- Two sealed 12 V gel batteries of 14 kg each ride on this tray in a small driving robot. Each is 197 long (x), 165 wide (y) and 170 high; they stand side by side across the robot.
- Datum: the middle between the batteries, on the tops of four pillars that carry the tray.
- Pillars, 16 across, with M6 screws through them: x -35 at y ±188, and x 85 at y ±177.
- The first two screws also hold a strap over the batteries, with feet 30 wide.
- Foam pads take up 4 at each end of the batteries. The robot brakes at 3 m/s².
- A moving joint turns 2.6 below the pillar tops, so the tray may not sag.
- Indoors; battery vapour is possible. Yearly need: 200.

The tray is a bridge about 365 mm long under 275 N, with almost no room to sag. A flat 3 mm sheet would sag about 1.8 mm in the middle. Turning up both long edges by 26 mm makes it some fifty times stiffer, and brings the stress to about 11 MPa.

The same lips hold the batteries when the robot brakes (28 kg x 3 m/s² = 84 N). They stand 205 mm apart, which leaves 4 mm at each end of the batteries for the foam.

The lips are 330 mm long, as wide as the two batteries. Beyond them the sheet runs on flat to y ±200, so the strap's feet and the screw heads sit on level metal. Four 6.6 mm holes match the pillars.

S235 sheet, laser-cut with two bends, needs no tooling at this volume. Zinc plating protects it from damp. Acid vapour would eat the zinc, but sealed gel batteries let out hardly any unless they are overcharged.

The model, in build123d:

```python
"""Battery tray. It bridges a moving joint on four pillars."""

from build123d import *

UP = (0, 0, 1)
SIDES = (-1, 1)
CLEAR = {3: 3.4, 4: 4.5, 5: 5.5, 6: 6.6, 8: 9, 10: 11, 12: 13}  # ISO 273
BATTERY = (197, 165, 170)
BATTERY_X = 505
BATTERY_GAP = 4
TRAY_T = 3
TRAY_HALF = 200
TRAY_LIP = 26
STRAP_X = 470
STRAP_Y = 188
TRAY_SCREWS = [(590, s * 177) for s in SIDES]


def at(point, way=UP, across=None):
    """The place at point whose z axis looks along way, and its x axis along across."""
    return Location(Plane(origin=point, x_dir=across, z_dir=way))


def shifted(points, by):
    return [(x + by[0], y + by[1]) for x, y in points]


def holes(d, depth, points, way=UP, sink=0):
    """Holes that go in at points on a face that looks along way, countersunk to the diameter sink."""
    with Locations(*[at(p, way) for p in points]):
        Cylinder(d / 2, depth, align=(Align.CENTER, Align.CENTER, Align.MAX), mode=Mode.SUBTRACT)
        if sink:
            Cone(0, sink / 2, sink / 2, align=(Align.CENTER, Align.CENTER, Align.MAX), mode=Mode.SUBTRACT)


def on(z, points):
    return [(x, y, z) for x, y in points]


def strip(points, t, r, plane=Plane.XY):
    """Section of a sheet t thick, bent with inner radius r, whose middle runs through points."""
    line = [Vector(*p) for p in points]
    ways = [(b - a).normalized() for a, b in zip(line, line[1:])]
    normals = [Vector(-w.Y, w.X) for w in ways]
    mitres = [normals[0], *((a + b) / (1 + a.dot(b)) for a, b in zip(normals, normals[1:])), normals[-1]]
    left, right = ([p + m * s * t / 2 for p, m in zip(line, mitres)] for s in (1, -1))
    with BuildSketch() as section:
        Polygon(*right, *left[::-1], align=None)
        for k in range(1, len(line) - 1):
            inner, outer = (left[k], right[k]) if ways[k - 1].cross(ways[k]).Z > 0 else (right[k], left[k])
            fillet(section.vertices().sort_by_distance(inner)[0], r)
            fillet(section.vertices().sort_by_distance(outer)[0], r + t)
    return plane * section.sketch


STRAP_FEET = [(STRAP_X, s * STRAP_Y) for s in SIDES]

half = (BATTERY[0] + TRAY_T) / 2 + BATTERY_GAP
with BuildPart() as tray:
    with BuildSketch():
        RectangleRounded(2 * half - 3 * TRAY_T, 2 * TRAY_HALF, 20)
    extrude(amount=TRAY_T)
    extrude(strip([(-half, TRAY_LIP), (-half, TRAY_T / 2), (half, TRAY_T / 2), (half, TRAY_LIP)], TRAY_T, TRAY_T, Plane.XZ), amount=BATTERY[1], both=True)
    holes(CLEAR[6], TRAY_T, on(TRAY_T, shifted(STRAP_FEET + TRAY_SCREWS, (-BATTERY_X, 0))))

result = tray.part
```
